- Carries the air and electrical devices in a control cabinet, so they can be fitted and piped on the bench.
- Datum: the cabinet's centre; x right, y up, in mm.
- Free space on the cabinet's floor: 280 × 480, less 3 × 3 at each corner.
- Four M8 screws at (±110, ±222) pass through this part and the cabinet's 4 mm wall into the machine.
- Seven devices, each with a 4.5 mm foot and two M4 × 10 screws, at x: y, y. 0: 82, 38. 12: 10, −54. 68: 10, −54. 62: −75.5, −124.5. −35: −98, −172. 68: −148, −212. −104: 2, −202.
- Device rail: M4 screws at (±100, 155).
- Protective earth: M6 screw at (−125, 208).
- Total load about 6 kg, on a swinging arm.
- 30 a year.

The seven devices and the rail are screwed on from the front, with no room for nuts behind, so the plate itself must hold the threads. At 6.35 mm it gives an M4 × 10 screw 5.5 mm of thread under a 4.5 mm foot, and the screw's end stays inside the plate.

I choose aluminium 5052-H32: light on a swinging arm and resistant to damp. It stays uncoated, so the earth screw has bare metal under it.

The plate is 270 × 470 mm with 6 mm corners, 5 mm clear of the free space's edge all round. Four 9 mm holes take the M8 screws, which clamp plate and cabinet to the machine together.

The laser cuts the outline; sixteen M4 threads and one M6 are then drilled and tapped.

CAD program (build123d, mm):

```python
"""Mounting plate."""

from build123d import *

T6 = 6.35
CLEAR = {4: 4.5, 5: 5.5, 6: 6.6, 8: 9, 10: 11, 12: 13.5, 16: 17.5, 20: 22}
CABINET_SCREWS = (110, 222)
MOUNTING_PLATE = (270, 470)
BOTH = (1, -1)


def corners(x, y):
    return [(x, y), (-x, y), (-x, -y), (x, -y)]


def flat(w, h, t, r, holes=(), d=0):
    """A rectangular plate with round corners and one size of hole."""
    with BuildPart() as plate:
        with BuildSketch():
            RectangleRounded(w, h, r)
            if holes:
                with Locations(*holes):
                    Circle(d / 2, mode=Mode.SUBTRACT)
        extrude(amount=t)
    return plate.part


CABINET_HOLES = corners(*CABINET_SCREWS)
DIN_Y = 155
DIN_SCREW = 100
CABINET_EARTH = (-125, 208)
DEVICES = {  # x, y, width, height, depth
    "Air manifold": (0, 60, 256, 30, 44), "No-load regulator": (12, -22, 50, 50, 95), "Load regulator": (68, -22, 50, 50, 90), "Selector valve": (62, -100, 70, 35, 45),
    "Booster": (-35, -135, 70, 60, 100), "Reservoir": (68, -180, 50, 50, 70), "Lock reserve": (-104, -100, 56, 190, 56),
}


def device_holes(name):
    return [(0, s * (DEVICES[name][3] / 2 + 7)) for s in BOTH]


DEVICE_HOLES = [(DEVICES[name][0] + x, DEVICES[name][1] + y) for name in DEVICES for x, y in device_holes(name)]
DIN_HOLES = [(s * DIN_SCREW, DIN_Y) for s in BOTH]

with BuildPart() as plate:
    add(flat(*MOUNTING_PLATE, T6, 6, CABINET_HOLES, CLEAR[8]))
    with Locations(*DEVICE_HOLES, *DIN_HOLES):
        Hole(4 / 2)
    with Locations(CABINET_EARTH):
        Hole(6 / 2)

result = plate.part
```
